- 400 a year, for a metering pump: it joins the lead nut to the piston and moves them 26 mm along two rods.
- Datum: piston axis at the front face; x sideways, y up, z forward.
- Rods: 8 mm stainless, parallel to z, at x ±22, y 8.
- Piston: its end face bears at z 0. Its 7.96 mm stem reaches 12 mm in. An M4 cone-point set screw from below, at z -6, draws it home and is undone for cleaning.
- Lead nut: axis at y 5, flange seated at z -56, body 10.2 mm by 10 mm long, two M3 screws at x ±8 reaching 6.5 mm in. The 8 mm lead screw comes forward to z -20.
- Home magnet: 10 x 3 mm, facing up at y 21, z -28, on an M3 x 10 countersunk screw.
- Room: y -14.5 to 23.
- Motor stall: 140 N thrust, 132 N mm torque.
- Room air, 15 to 40 °C.

The slide has to run straight on two rods whose spacing is never perfect. Acetal slides well on stainless steel, so the rods run directly in the milled block without bushes.

- **Guide bores:** one is 8.1 mm and guides. The other is 8.4 mm and only stops the slide turning, so a small spacing error cannot jam it.
- **Length:** the nut pushes 5 mm above the piston axis. At stall that is 140 x 5 = 700 N mm, which the 56 mm guide bore takes as about 12.5 N at each end.
- **Stem hole:** 8 mm by 13 mm deep for a 12 mm stem, so the piston's end face seats and takes the thrust, not the stem's tip.
- **Screw bore:** 10.4 mm by 37 mm deep from the back. It clears the screw's tip by 1 mm and leaves 6 mm of acetal before the stem hole.
- **Set screw:** a 5 mm hole takes a threaded insert, because repeated cleaning would wear a thread in acetal. The underside lies 8 mm below the stem hole, room for a 6 mm insert.

The model, in OpenSCAD:

```openscad
// Pump slide.

$fn = 96;

MAGNET_H = 3;
MAGNET_SEAT = 10.2;  // magnets in acetal are screwed down
MAGNET_TAP = 12;
SHANK_D = 8;
SHANK_L = 12;
INSERT_D = 5;
LEAD_Z = 5;
NUT_SEAT = [10.4, 37];  // diameter, depth
NUT_PITCH = 16;
SLIDE_W = 58;
SLIDE_L = 56;
SLIDE_Z0 = -12;
SLIDE_Z1 = 21;
TIE_X = 22;
TIE_Z = 8;
TIE_D = 8;
SLIDE_BORES = [TIE_D + 0.1, TIE_D + 0.4];  // one rod guides, the other only stops the slide turning
SIDES = [-1, 1];
eps = 0.01;

// A cutter that enters a face at z = 0 and runs along +z.
module hole(d, depth) {
    translate([0, 0, -eps])
        cylinder(d = d, h = depth + eps);
}

module magnet_seat() {
    hole(MAGNET_SEAT, MAGNET_H);
    hole(3, MAGNET_TAP);
}

module slide() {
    difference() {
        translate([-SLIDE_W / 2, SLIDE_Z0, -SLIDE_L])
            cube([SLIDE_W, SLIDE_Z1 - SLIDE_Z0, SLIDE_L]);

        // tie rods
        for (i = [0, 1])
            translate([SIDES[i] * TIE_X, TIE_Z, -SLIDE_L])
                hole(SLIDE_BORES[i], SLIDE_L + eps);

        // shank
        mirror([0, 0, 1])
            hole(SHANK_D, SHANK_L + 1);

        // nut and its screws
        translate([0, LEAD_Z, -SLIDE_L]) {
            hole(NUT_SEAT[0], NUT_SEAT[1]);
            for (side = SIDES)
                translate([side * NUT_PITCH / 2, 0, 0])
                    hole(3, 9);
        }

        // insert, from below into the shank's bore
        translate([0, SLIDE_Z0, -SHANK_L / 2])
            rotate([-90, 0, 0])
                hole(INSERT_D, -SLIDE_Z0);

        // magnet, on top
        translate([0, SLIDE_Z1, -SLIDE_L / 2])
            rotate([90, 0, 0])
                magnet_seat();
    }
}

slide();
```
